- Cools a potted power converter that hangs under a drone's deck.
- Datum: centre of the converter's lower face, 104 x 66 mm; x along its length, z down.
- Four through holes for M3 screws, 94 mm apart along x and 56 mm across.
- Heat: 40 W, continuous. The case should stay within about 30 K of the air.
- A 60 mm fan lies below and pulls air past the converter from both sides. Its guard is at z = 18.5.
- The guard's screw heads, 5.7 mm across, stand 25 mm to each side of the centreline and reach up to z = 16.8.
- Every gram flies. Damp, partly filtered air.
- 300 a year.

40 W at 30 K needs much surface in only 18.5 mm of height. I choose 24 fins, 0.4 mm thick and 16 mm high, on a 2 mm base. They give 24 x 2 x 104 x 16 = 0.08 m², so the air must take 500 W/m², about 17 W/m²K, which I expect the fan's draught to manage. The temperature is still to be measured.

Fins this thin at a 1.8 mm pitch are beyond ordinary extrusion, so they are skived from the base in soft-cutting 6063, with no joint to hinder the heat.

The sink is 18 mm high and clears the guard by 0.5 mm. The fins fill only the middle 42 mm and pass the guard's screw heads by more than 1 mm. The bare lands beside them, 12 mm wide, take the four 3.2 mm holes.

CAD program (FreeCAD, mm):

```python
"""Converter sink."""

import FreeCAD as App
import Part
from FreeCAD import Vector

M3_CLEAR = 3.2
FIN_T = 0.4
FIN_PITCH = 1.8
FINS = 24
COOLER_FIN_H = 16
COOLER_BASE = 2
CONVERTER = (66, 104, 16)
CONVERTER_SCREWS = (56, 94)


def grid(across, along, y=0):
    return [(i * across / 2, y + k * along / 2) for i in (-1, 1) for k in (-1, 1)]


COOLER_SIZE, COOLER_HOLES = (CONVERTER[1], CONVERTER[0], COOLER_BASE), {M3_CLEAR: grid(*CONVERTER_SCREWS[::-1])}
size = COOLER_SIZE
fin_h = COOLER_FIN_H
holes = COOLER_HOLES

sink = Part.makeBox(*size, Vector(-size[0] / 2, -size[1] / 2, 0))

fins = []
for i in range(FINS):
    y = (i - (FINS - 1) / 2) * FIN_PITCH
    fins.append(Part.makeBox(size[0], FIN_T, fin_h, Vector(-size[0] / 2, y - FIN_T / 2, size[2])))
sink = sink.multiFuse(fins).removeSplitter()

for d, points in holes.items():
    for x, y in points:
        sink = sink.cut(Part.makeCylinder(d / 2, size[2] + 2, Vector(x, y, -1)))

result = sink
Part.show(result)
```
